- Flange at the lower end of a robot's lamp mast, through which the mast is screwed to its stand.
- Mast: 6061 aluminium tube, 100 mm outside, 3 mm wall. It ends 3 mm above the stand's top face and serves as an air duct.
- Datum: mast axis on that face.
- From below come six M8 screws on a 150 mm circle, 60 degrees apart, reaching 15 mm past the face, and two 6 mm dowels on the same circle, 30 degrees either side of the first screw.
- A fan under the stand has four M4 screws on an 82.5 mm square, two sides of which are parallel to the first M8 screw's radius, reaching 7 mm past the face.
- Room: posts stand round it, leaving a 190 mm circle.
- Load: 250 N sideways, 1098 mm above the face.
- The mast must stand square and point the right way. 400 a year.

The push makes 250 x 1.098 = 275 N m at the face. Shared by six screws on a 150 mm circle, the worst one pulls with 275 / (3 x 0.075) = 1220 N.

The flange is a 12 mm disc of 6061-T6, the tube's own alloy, so the two weld well. That thickness gives M8 more than nine turns of thread and holds bending near 24 MPa, which suits metal softened by welding. The disc is 180 mm across and clears the posts by 5 mm.

Its 100.4 mm bore slips over the tube. The tube stops 3 mm short, so the face can be machined without touching it.

Welding distorts the disc. It is therefore only laser cut beforehand, then faced, drilled, tapped and reamed on the finished mast. Two flats, 149 mm apart, hold it in the welding jig and the vise. The M4 threads let the fan's screws clamp fan and stand without nuts.

CAD program (CadQuery, mm):

```python
"""Mast foot, drawn upside down: its face on the stand lies at z = 12, and the mast runs toward -z."""

import cadquery as cq

MAST_FAN_PITCH = 82.5
MAST_D = 100
MAST_FOOT_D = 180
MAST_FOOT_T = 12
MAST_BOLT_R = 75
MAST_FLATS = 149
DOWEL = (6, 12)


def mast_flange(d, t):
    """Slips over the tube. It is faced, drilled and reamed after welding, so that both ends of the mast are square and clocked."""
    flats = cq.Workplane("XY").box(d, MAST_FLATS, t, centered=(True, True, False))
    return (
        cq.Workplane("XY")
        .circle(d / 2)
        .extrude(t)
        .intersect(flats)  # flats for the welding jig and the vise
        .faces(">Z")
        .workplane(origin=(0, 0, t))
        .hole(MAST_D + 0.4)
    )


result = (
    mast_flange(MAST_FOOT_D, MAST_FOOT_T)
    .faces(">Z")
    .workplane(origin=(0, 0, MAST_FOOT_T))
    .polarArray(MAST_BOLT_R, 0, 360, 6)
    .hole(8)
    .faces(">Z")
    .workplane(origin=(0, 0, MAST_FOOT_T))
    .rarray(MAST_FAN_PITCH, MAST_FAN_PITCH, 2, 2)
    .hole(4)
    .faces(">Z")
    .workplane(origin=(0, 0, MAST_FOOT_T))
    .polarArray(MAST_BOLT_R, -30, 60, 2)
    .hole(DOWEL[0])
)
```
